A screwed lid closes the dry box of a pool cleaner, and this seal must keep out water at 2 m depth, about 0.2 bar. It lies in a groove in the lid, 3.4 mm wide and 2 mm deep, whose centre line is a rectangle of 168 x 78 mm with 9 mm corner radii; the box's flat flange closes the groove face to face, with ten screws outside it and up to 72 mm apart. The joint is opened only for service, sees chlorinated or salt water on its outer side, and is made 30,000 times a year.

The flanges meet, so the groove alone sets the squeeze. A round cord of 2.6 mm in a 2 mm groove is pressed by 0.6 mm, or 23 per cent. Its section is 5.3 mm² in a groove of about 6.8, so a fifth of the room stays free for the rubber to spread and the flanges can still close.

I choose silicone because it is soft and takes little set. With screws up to 72 mm apart, a hard cord would push the flange up between them.

Cord cut from a reel would be cheaper to tool, but it needs a glued joint, which is one more place to leak. So the ring is pressed in one piece, already in its rectangular shape, and drops into the groove without stretching at the corners. The mould parts at the cord's mid-height, which puts the flash at the sides, away from the top and bottom lines that seal.

The part in FreeCAD (millimetres):

```python
"""Lid gasket. A round cord in the lid's groove, squeezed by the housing."""

import FreeCAD as App
import Part
from FreeCAD import Vector

BOX_X = 81
BOX_Y = 36
BOX_R = 6
GASKET_AT = 3
GASKET_CORD = 2.6

Z_AXIS = Vector(0, 0, 1)

# centres of the corner bends, and the bend radius of the cord's centreline
corner_x = BOX_X - BOX_R
corner_y = BOX_Y - BOX_R
bend = BOX_R + GASKET_AT

# long way up the right side, then round the first corner
start = Vector(corner_x + bend, -corner_y, GASKET_CORD / 2)
circle = Part.makeCircle(GASKET_CORD / 2, start, Vector(0, 1, 0))
section = Part.Face(Part.Wire([circle]))
along_y = Vector(0, 2 * corner_y, 0)
right_side = section.extrude(along_y)
section = section.translated(along_y)
right_corner = section.revolve(Vector(corner_x, corner_y, 0), Z_AXIS, 90)

# along the back, then round the second corner
section = section.rotated(Vector(corner_x, corner_y, 0), Z_AXIS, 90)
along_x = Vector(-2 * corner_x, 0, 0)
back_side = section.extrude(along_x)
section = section.translated(along_x)
left_corner = section.revolve(Vector(-corner_x, corner_y, 0), Z_AXIS, 90)

# the other half is the same, turned about the middle
half = [right_side, right_corner, back_side, left_corner]
other_half = [piece.rotated(Vector(0, 0, 0), Z_AXIS, 180) for piece in half]
gasket = half[0].multiFuse(half[1:] + other_half).removeSplitter()

result = gasket
Part.show(result)
```
